- First moving link of a six-axis arm: it turns on the upright axis J1 and carries the shoulder axis J2.
- Datum: J1's axis and its reducer's flange face, which looks up at the turret.
- J1 and J2 reducers: pilot 250 mm, twelve M10 on a 270 mm circle, 60 mm cable bore.
- J2's axis is level, 150 mm ahead and 270 mm up. Its reducer seats 45 mm to the right of J1's axis, facing right.
- J2's motor seats 35 mm to the left, facing left, with its axis 87 mm behind and 50 mm below J2. Pilot 110 mm, four M8 on 145 mm.
- Stop pin: M16, pointing down, 172 mm ahead, seated 48 mm below the datum face.
- The fixed base's rim is 50 mm below the datum face. Behind it the base carries J1's motor under a dome 182 mm across, with its axis 290 mm behind J1 and its top 120 mm above the datum face; the dome's upper edge is rounded by 75 mm. J1 turns 170° each way, and swings the shoulder's front over the dome.
- J2 turns the link arm from 105° behind upright to 145° ahead. The arm's stop pin, 30 mm thick, runs 180 mm from J2's axis and 30° behind the arm's middle line; it reaches from 86 to 58 mm right of J1's axis.
- J2's zero: a 6 mm gauge pin in the top of the turret's shoulder, against the stop pin's 26 mm collar. The arm then leans 30° ahead of upright.
- On the motor's side: four M5 for the motor's cover, one M6 for an earth lug and one M6 for a cable clamp.
- Cables rise through J1 and come out on the motor's side.
- Peak torque: J1 2.6 kN m, J2 3.6 kN m.
- 120 a year.

The link arm hangs on one side, so each start of J1 bends the shoulder sideways. Stiffness decides, and the mass lies close to J1, so I choose cast iron. Sand casting suits 120 a year and gives the hollow cable way from a core.

The shoulder is a box: a 20 mm wall behind J2's reducer and an 18 mm wall for the motor, joined round the rim. A drum shrouds the reducer's flange. A pedestal ties the box to the disc over J1, and a buttress under the drum's front carries the sideways bending down to that disc.

Walls have 1.5° of draft, and the machined seats get 3 mm of stock. Lugs cast on the drum stop J2. The lower edge runs 2 mm above the base's rim. A 60 mm window lets the cables out beside the motor.

The part in CadQuery (millimetres):

```python
"""Turret. The origin is on J1's axis, 360 mm below its reducer's flange face; x points ahead, y to the left and z up."""

import math
import cadquery as cq

UP, DOWN, LEFT, BACK, FRONT = (0, 0, 1), (0, 0, -1), (-1, 0, 0), (0, 1, 0), (0, -1, 0)
BOTH = (-1, 1)
PITCH = {5: 0.8, 6: 1, 10: 1.5, 16: 2}
TAP_DRILL = {5: 4.2, 6: 5, 10: 8.5, 16: 14}
DRILL_POINT = 0.5 / math.tan(math.radians(59))  # length of a drill's point, in diameters
RUN_OUT = 2  # pitches drilled below a blind thread
LEAD_IN = 0.5  # chamfer on seats and spigots
STOCK = 3  # machining stock on castings
DRAFT = 1.5
SLOPE = math.tan(math.radians(DRAFT))


class Servo:
    def __init__(self, pilot, circle, screw):
        self.pilot = pilot
        self.circle = circle
        self.screw = screw


class Gearing:
    """A flanged reducer or actuator: its flange stands on z = 0, the body hangs below, nose and output rise above."""

    def __init__(self, body_d, body_l, flange_d, out_z, bore, flange_screws):
        self.body_d = body_d
        self.body_l = body_l
        self.flange_d = flange_d
        self.out_z = out_z
        self.bore = bore
        self.flange_screws = flange_screws  # size, circle, count


def facing(at, out):
    return cq.Plane(at, normal=out).location


def bolt_circle(plane, d, count):
    """Points on a circle about the z axis of plane; the first lies half a step from its x axis."""
    angles = [2 * math.pi * (k + 0.5) / count for k in range(count)]
    return [plane.toWorldCoords((d / 2 * math.cos(a), d / 2 * math.sin(a), 0)) for a in angles]


SHOULDER_X = 150
SHOULDER_Z = 630
J2_RANGE = (-105, 145)
BIG_MOTOR = Servo(110, 145, 8)  # J1 and J2
BIG_GEAR = Gearing(250, 45, 290, 55, 60, (10, 270, 12))  # J1 and J2
J2_INPUT = 100
J2_INPUT_ANGLE = 30
STOP_COLLAR = (26, 12)
STOP_LUG_W = 24
STOP_LUG_ANGLE = 10
GAUGE_D = 6
GAUGE_OFFSET = (STOP_COLLAR[0] + GAUGE_D) / 2
EAR_D = 18
J1_FACE = 305
J1_AT = cq.Plane((0, 0, J1_FACE + BIG_GEAR.out_z), LEFT, DOWN)
J1_STOP_R = 172
DISC_OUTLINE = [(158, 312), (175, 358), (175, 408), (110, 427), (0, 432)]
SKIRT_R, SHOULDER_FACE, SHOULDER_SEAT, SHOULDER_LIP, SHOULDER_BARREL_R = 148, 35, -45, -90, 160
SHOULDER_RIM = (441, 812, -52, 320, 2.1, 95)
PEDESTAL_OUTLINE = [(-150, 395), (140, 395), (185, 520), (-25, 640)]
BUTTRESS_OUTLINE = [(60, 360), (152, 360), (226, 530), (60, 530)]  # carries the shoulder's barrel down onto the disc
BUTTRESS_Y = SHOULDER_LIP + 6
STOP_LUG_OUTLINE = [(150, 309), (192, 309), (192, 350), (165, 380), (150, 380)]
J2_AT = cq.Plane((SHOULDER_X, SHOULDER_SEAT, SHOULDER_Z), LEFT, FRONT).rotated((0, 0, J2_INPUT_ANGLE))
J2_MOTOR_AT = cq.Plane(J2_AT.toWorldCoords((J2_INPUT, 0, SHOULDER_SEAT - SHOULDER_FACE)), J2_AT.xDir, BACK)
SHOULDER_WINDOW = (10, SHOULDER_FACE, 695)
SHOULDER_WINDOW_D = 60
J2_STOP_R, J2_STOP_ANGLE = 180, 30  # behind the arm's middle line, so that the turret's lugs clear the motor dome
J2_STOP_Z = 86


def ear_points(rim, y, angles):
    """Screw places just outside a cover's rim."""
    z0, z1, x0, x1, n, mid = rim
    points = []
    for angle in angles:
        c, s = math.cos(math.radians(angle)), math.sin(math.radians(angle))
        r = ((c / ((x1 if c > 0 else x0) - mid)) ** n + abs(2 * s / (z1 - z0)) ** n) ** (-1 / n) + EAR_D / 2
        points.append((round(mid + r * c), y, round((z0 + z1) / 2 + r * s)))
    return points


COVER_POINTS = ear_points(SHOULDER_RIM, SHOULDER_FACE, (40, 135, 222, 332))


def turned(points):
    """A solid of revolution about z through corners (r, z) or (r, z, radius)."""
    profile = cq.Sketch().polygon([p[:2] for p in [*points, points[0]]])
    for r, z, radius in (p for p in points if len(p) == 3):
        profile = profile.reset().vertices(cq.selectors.NearestToPointSelector((r, z, 0))).fillet(radius)
    return cq.Workplane("XZ").placeSketch(profile.reset()).revolve(360, (0, 0, 0), (0, 1, 0)).val()


def plain_hole(d, depth):
    return turned([(0, -depth), (d / 2, -depth), (d / 2, 0), (0, 0)])


def blind_tap(size, depth):
    """A blind thread with the drilled hole below it."""
    d, floor = TAP_DRILL[size], depth + RUN_OUT * PITCH[size]
    return turned([(0, -floor - DRILL_POINT * d), (d / 2, -floor), (d / 2, -depth), (size / 2, -depth), (size / 2, 0), (0, 0)])


def drill(hole, out, points):
    """Like holes with their mouths at points on a face that looks toward out."""
    return cq.Workplane().newObject([hole.moved(facing(point, out)) for point in points])


def bore(at, out, d, depth):
    """A flat-bottomed seat with a lead-in."""
    r = d / 2
    return turned([(0, -depth), (r, -depth), (r, -LEAD_IN), (r + LEAD_IN, 0), (0, 0)]).moved(facing(at, out))


def face_off(plane, d, depth=2 * STOCK):
    """The stock on a round face of a casting."""
    return cq.Workplane(plane).circle(d / 2).extrude(depth)


def section(y, z0, z1, x0, x1, n, mid):
    """The outline across Y at y, tallest at mid; n is 2 for an ellipse and 6 for nearly a square."""
    z, half, edges = (z0 + z1) / 2, (z1 - z0) / 2, []
    for far in (x1 - mid, x0 - mid):
        turns = [k * math.pi / 400 for k in range(401)]
        rise = [abs(math.sin(t)) ** (2 / n) if 0 < k < 400 else 0 for k, t in enumerate(turns)]
        fine = [cq.Vector(mid + far * r, y, z + half * math.copysign(abs(math.cos(t)) ** (2 / n), math.cos(t))) for t, r in zip(turns, rise)]
        run = [0]
        for a, b in zip(fine, fine[1:]):
            run.append(run[-1] + (b - a).Length)
        points = [fine[0]]
        for k in range(1, 12):
            s = run[-1] * k / 12
            i = max(j for j, length in enumerate(run) if length <= s)
            points.append(fine[i] + (fine[i + 1] - fine[i]) * ((s - run[i]) / (run[i + 1] - run[i])))
        points.append(fine[-1])
        ways = [cq.Vector(math.copysign(run[-1] / 12, sign * far), 0, 0) for sign in (1, -1)]
        edges.append(cq.Edge.makeSpline(points, tangents=ways, parameters=[float(k) for k in range(13)], scale=False))
    return cq.Wire.assembleEdges(edges)


def dish(rim, levels):
    """A drum along y with the outline of a cover's rim; levels are (y, inset)."""
    z0, z1, x0, x1, n, mid = rim
    return cq.Solid.makeLoft([section(y, z0 + i, z1 - i, x0 + i, x1 - i, n, mid) for y, i in levels], True)


def drafted_block(levels):
    """A block with round corners through levels (z, x0, x1, width, corner radius)."""
    sketches = [
        cq.Sketch().rect(x1 - x0, width).vertices().fillet(radius).reset().moved(cq.Location(((x0 + x1) / 2, 0, z)))
        for z, x0, x1, width, radius in levels
    ]
    return cq.Workplane("XY").placeSketch(*sketches).loft(ruled=True).val()


def barrel(r, lip):
    """The drum that shrouds a reducer's flange, about z from the parting outward."""
    return turned([(0, 20), (r, 20), (r + (lip + 20) * SLOPE, -lip, 3), (0, -lip)])


def reducer_room(gear, lip, seat_t):
    """What the core leaves free round a reducer, with stock on its seat and pilot."""
    r, pilot = gear.flange_d / 2 + 3, gear.body_d / 2 - STOCK
    return turned([(0, -seat_t - 1), (pilot, -seat_t - 1), (pilot, STOCK), (r, STOCK), (r + lip * SLOPE, lip), (0, lip)])


def drafted_rib(corners, radius, levels):
    """A web across the turret's parting; levels are (y, inset)."""
    sketches = []
    for y, inset in levels:
        rim = cq.Wire.makePolygon([cq.Vector(u, v, 0) for u, v in corners], close=True).offset2D(-inset, "intersection")[0]
        sketches.append(cq.Sketch().face(rim).vertices().fillet(radius).reset().moved(cq.Location((0, 0, -y))))
    return cq.Workplane("XZ").placeSketch(*sketches).loft(ruled=True).val()


def turret_skin():
    (r, z), shoulder, edge, *crown = DISC_OUTLINE
    skin = (
        cq.Workplane(obj=turned([(0, z - STOCK - 8), (r - 1, z - STOCK), (*shoulder, 20), (*edge, 14), *crown]))
        .union(drafted_rib(PEDESTAL_OUTLINE, 8, [(31, 3), (0, 1), (-30, 3), (-40, 12)]))
        .union(drafted_rib(BUTTRESS_OUTLINE, 8, [(31, 4), (0, 1), (-44, 6), (BUTTRESS_Y, 30)]))
        .union(drafted_rib(STOP_LUG_OUTLINE, 2, [(18, 1), (0, 0.2), (-18, 1)]))
        .union(dish(SHOULDER_RIM, [(SHOULDER_FACE + STOCK, 0), (0, -2), (-30, 0), (-39, 3), (-44, 8)]))
        .union(barrel(SHOULDER_BARREL_R, SHOULDER_LIP).moved(facing((SHOULDER_X, 0, SHOULDER_Z), FRONT)))
    )
    root, tip = SHOULDER_BARREL_R - 20, J2_STOP_R + 18
    lug = drafted_block([(0, root, tip + 2, STOP_LUG_W + 4, 6), (J2_STOP_Z - STOP_COLLAR[1] - 2, root, tip, STOP_LUG_W, 5)])
    for s, limit in zip(BOTH, J2_RANGE):  # J2's stops
        angle = J2_STOP_ANGLE - limit - s * STOP_LUG_ANGLE
        skin = skin.union(lug.moved(cq.Plane((SHOULDER_X, 0, SHOULDER_Z), UP, FRONT).rotated((0, 0, angle)).location))
    for x, y, z in COVER_POINTS:  # bosses on the rim for the cover's screws
        boss = turned([(0, -22), (11, -22, 6), (14, 0), (12.5, y + STOCK), (0, y + STOCK)])
        skin = skin.union(boss.moved(facing((x, 0, z), BACK)))
    return skin


def turret_room():
    low, seat, r = DISC_OUTLINE[0][1] - 15, J1_AT.origin.z, BIG_GEAR.body_d / 2
    ceiling = seat + BIG_GEAR.body_l + 4
    harness = drafted_block([(ceiling - 5, -35, 35, 40, 12), (600, -22, 90, 40, 12)])  # the harness rises here
    return (
        cq.Workplane(obj=turned([(0, low), (SKIRT_R, low), (SKIRT_R, seat - STOCK), (r - STOCK, seat - STOCK), (r - STOCK, seat + 16),
            (r + 3, seat + 22), (r + 3, ceiling, 3), (0, ceiling)]))
        .union(dish(SHOULDER_RIM, [(17, 10), (-25, 10)]))
        .union(harness.moved(cq.Location((0, -4, 0))))
        .union(reducer_room(BIG_GEAR, SHOULDER_SEAT - SHOULDER_LIP, 20).moved(J2_AT.location))
    )


part = (
    turret_skin()
    .cut(turret_room())
    .cut(cq.Workplane("XY", origin=(0, 0, DISC_OUTLINE[0][1])).rect(500, 500).extrude(-30))
    .cut(cq.Workplane("XY", origin=(SHOULDER_X, SHOULDER_FACE, DISC_OUTLINE[-1][1] + 5))
        .box(500, 2 * STOCK, 500, centered=(True, False, False)))
)
for place in (J1_AT, J2_AT):
    part = part.cut(face_off(place, BIG_GEAR.flange_d + 3)).cut(bore(place.origin, place.zDir, BIG_GEAR.body_d, 22))
part = (
    part.cut(bore(J2_MOTOR_AT.origin, BACK, BIG_MOTOR.pilot, 19))
    .cut(bore((SHOULDER_X, SHOULDER_FACE, SHOULDER_Z), BACK, BIG_GEAR.bore, 19))
    .cut(bore(SHOULDER_WINDOW, BACK, SHOULDER_WINDOW_D, 19))
)

size, circle, count = BIG_GEAR.flange_screws
part = (
    part.cut(drill(blind_tap(size, 20), DOWN, bolt_circle(J1_AT, circle, count)))
    .cut(drill(blind_tap(size, 24), FRONT, bolt_circle(J2_AT, circle, count)))
    .cut(drill(plain_hole(BIG_MOTOR.screw, 18), BACK, bolt_circle(J2_MOTOR_AT, BIG_MOTOR.circle, 4)))
    .cut(drill(blind_tap(5, 12), BACK, COVER_POINTS))
    .cut(drill(blind_tap(6, 11), BACK, [(110, SHOULDER_FACE, 750), (75, SHOULDER_FACE, 705)]))  # earth and clamp
    .cut(drill(blind_tap(16, 22), DOWN, [(J1_STOP_R, 0, DISC_OUTLINE[0][1])]))
    .cut(drill(plain_hole(GAUGE_D, 15), UP, [(SHOULDER_X + GAUGE_OFFSET, SHOULDER_LIP + 10, SHOULDER_Z + SHOULDER_BARREL_R)]))
)

result = part
```
